The deck closes the top of a small toy tank's hull and carries its equipment. Measured from its middle (x forward, y left), it stands between two upright side plates 180 mm long and 3 mm thick, with inner faces at y ±40; each has slots 11.3 long and 3.1 high centred at x ±52. On it sit a cell holder with M2 screws at (-12, -7.6) and (12, 7.6), an antenna with an M2 screw at (-76.5, 14), and three turret posts at (33.5, 0) and (-33.5, ±8), each with a pair of prongs 3 long in x and 3.4 over both in y. A receiver hangs below on M2.5 screws at (-68, -18) and (-46, 18), and its supply plug, 7 × 3.8, must pass through near (-50, 30). A hand may lean on the middle with 100 N. Indoor use; 20,000 a year.

The leaning hand sets the thickness. If only the slots carry the deck, the moment at its middle is 50 N × 52 mm, and a sheet 80 wide and 3 thick sees 2600 / 120 = 22 MPa. Basswood plywood takes some 40 MPa along the grain; 2 mm would see 49. Three millimetres also fills the 3.1 slots with 0.1 to spare.

The sheet is laser cut, so every feature is a plain outline and needs no die. Four tabs 11 wide run out to y ±43, flush with the side plates' outer faces, and have 0.3 of play along the slots.

The screw holes are 2.4 for M2 and 2.9 for M2.5. The prong slots are 3.3 × 3.5, close enough to stop a post turning. The plug's slot is 7.5 × 5.5 with 1 mm corners, so a finished harness goes through with its plug on.

The model, in CadQuery:

```python
"""Deck."""

import cadquery as cq

PLY = 3
HULL_L, HULL_W = 180, 80  # width between the side plates
TAB_W = 11
DECK_TAB_X = 52
TAB_PLAY = 0.3
PLUG_SLOT_AT, PLUG_SLOT_L, PLUG_SLOT_W, PLUG_SLOT_R = (-50, 30), 7.5, 5.5, 1  # passes the supply harness with its plug on
M2_CLEAR = 2.4
M25_CLEAR = 2.9
SIDE_OUT = HULL_W / 2 + PLY
PRONG_W = 3
PRONG_SPAN = 3.4
PRONG_PLAY = 0.1
POSTS = ((33.5, 0), (-33.5, -8), (-33.5, 8))
CELL_PITCH = 15.2
HOLDER_SCREWS = ((-12, -CELL_PITCH / 2), (12, CELL_PITCH / 2))
BOARD_X = -55
BOARD_HOLES = ((-13, 18), (9, -18))  # on the board
ANTENNA_AT = (-76.5, 14)


def tabbed(length, tab_x):
    return (
        cq.Workplane("XY")
        .rect(length, HULL_W)
        .extrude(PLY)
        .union(
            cq.Workplane("XY")
            .pushPoints([(-tab_x, 0), (tab_x, 0)])
            .rect(TAB_W, 2 * SIDE_OUT)
            .extrude(PLY)
        )
    )


def on_deck(x, y):
    """Where a point of the receiver lies on the deck."""
    return BOARD_X + x, -y


holes = (
    cq.Workplane("XY")
    .pushPoints([*HOLDER_SCREWS, ANTENNA_AT])
    .circle(M2_CLEAR / 2)
    .extrude(PLY)
    .pushPoints([on_deck(*p) for p in BOARD_HOLES])
    .circle(M25_CLEAR / 2)
    .extrude(PLY)
)
prong_slots = (
    cq.Workplane("XY")
    .pushPoints(POSTS)
    .rect(PRONG_W + TAB_PLAY, PRONG_SPAN + PRONG_PLAY)
    .extrude(PLY)
)
plug_slot = (
    cq.Workplane("XY")
    .center(*PLUG_SLOT_AT)
    .rect(PLUG_SLOT_L, PLUG_SLOT_W)
    .extrude(PLY)
    .edges("|Z")
    .fillet(PLUG_SLOT_R)
)

result = tabbed(HULL_L, DECK_TAB_X).cut(holes).cut(prong_slots).cut(plug_slot)
```
